The joints of two subsea manipulators turn on stainless pins in aluminium blocks, and need bearings. A winch cradle uses one more.

From the outer face of a block:
- The reamed bore is 30.00 mm and at least 28 mm deep.
- The pin is 24.98 mm.
- A side plate stands 2 mm off the block, and the two must not rub.

Each joint has a bearing at both ends of its block. Moving under load, one carries 20 kN. With two cylinders stalled, the worst one holds 50 kN at rest. Speed is 30° a second at most, through 130° or less.

It runs in sea water without grease, for months. The pin and the block must not touch electrically. We need 30 a year.

Sea water, no grease and no metal contact point to phenolic bearing laminate. It runs wet and keeps the stainless pin from making a cell with the aluminium block.

The bush reaches 20 mm into the block. 20 kN on 25 × 20 mm is 40 MPa while it moves. The stalled 50 kN gives 100 MPa, but at rest; I'd prove that on a sample first.

It is turned to 30.08 mm outside, so it presses into the 30.00 mm bore with 0.08 mm of grip. The hole closes by about as much, so I turn it to 25.26 mm. That leaves about 0.2 mm of play on the pin while the bush is dry. Over months in water this laminate can swell by some 2% of its 2.41 mm wall, which takes 0.1 mm off the bore and leaves the other 0.1 mm to run in. A bore turned to 25.16 mm would have only 0.1 mm when dry, and the pin would bind.

A 40 mm flange, 1.7 mm thick, fills the gap to the side plate but for 0.3 mm. It takes the side thrust and insulates there too. Bush and flange are one turned piece.

CAD program (CadQuery, mm):

```python
"""Pivot bush. Marine bearing laminate: it runs in water and makes no cell with the aluminium."""

import cadquery as cq

PIN_D = 25
BUSH_D = 30

edge = 0.5  # lead-in chamfer on the outside corners
inside, outside = PIN_D / 2 + 0.13, BUSH_D / 2 + 0.04  # the bore closes by about 0.08 when it is pressed in, and by 0.1 more as it swells in the sea

result = (
    cq.Workplane("XZ")
    .polyline([
        (inside, -20 + edge),
        (inside + edge, -20),
        (outside - edge, -20),
        (outside, -20 + edge),
        (outside, 0),
        (20 - edge, 0),
        (20, edge),
        (20, 1.7 - edge),
        (20 - edge, 1.7),
        (inside + edge, 1.7),
        (inside, 1.7 - edge),
    ])
    .close()
    .revolve(360, (0, 0, 0), (0, 1, 0))
)
```
